Behind the cloth skirt on each side of a rescue float, something must take the pull of the grab ropes, which thin cloth alone would not hold. The ropes end in four eyelets with 12 mm necks, at 0, 494, 662 and 1,064 mm from the foremost and 21 mm below the skirt's top edge. That edge runs from -40 to 1,110 mm, and the skirt hangs down at least 47 mm, apart from its slanted ends. Behind its top 10 mm lies the hem of the float's cover, with the tabs that hold the cover down, and this hem must carry both skirt and ropes. A person pulling outward with 300 N at the middle of a rope puts about 150 N outward and 500 N lengthwise on each eyelet. It lives in salt water and sun, and 400 are made a year.

The load runs mostly lengthwise, so I use one continuous length of webbing, 1.5 mm thick and 38 mm wide. It ties all four eyelets together. A loaded rope draws its two eyelets towards each other, which webbing cannot resist by itself, so a seam along the whole band passes the pull on to the float's cover.

At 1,136 mm long it passes the end eyelets by 29 and 43 mm and stays within the skirt's top edge. Its upper edge is level with the skirt's, so one seam in the top 10 mm can catch both with the cover. Its lower edge lies 38 mm down, above the skirt's lower edge.

The four 12 mm holes leave 26 mm of the width: 500 / (26 x 1.5) = 13 MPa, little for woven webbing. Ends and holes are hot-cut, which melts the yarns together so that they do not fray.

The model, in FreeCAD:

```python
"""Rope band. x runs aft, with the foremost eyelet at 59; y runs up, with the skirt's top edge at 165."""

import FreeCAD as App
import Part
from FreeCAD import Vector

WALL = 3
FLANGE_Z = 159
DECK_T = 3
DECK_Z = FLANGE_Z + WALL + DECK_T
FLOAT_FORE = -4
FLOAT_AFT = 1200
SOLE_X = (FLOAT_FORE + FLOAT_AFT) / 2
EYELETS_X, EYELET_Z, EYELET_HOLE = (59, 553, 721, 1123), 144, 12
BAND_L = 1136
BAND_W = 38
WEB_T = 1.5

# Stitched to the skirt from end to end, and caught in one seam with the cover and its hold-down tabs
band = Part.makeBox(BAND_L, BAND_W, WEB_T, Vector(SOLE_X - BAND_L / 2, DECK_Z - BAND_W, 0))
eyelets = [Part.makeCylinder(EYELET_HOLE / 2, WEB_T + 2, Vector(x, EYELET_Z, -1)) for x in EYELETS_X]

result = band.cut(eyelets)
Part.show(result)
```
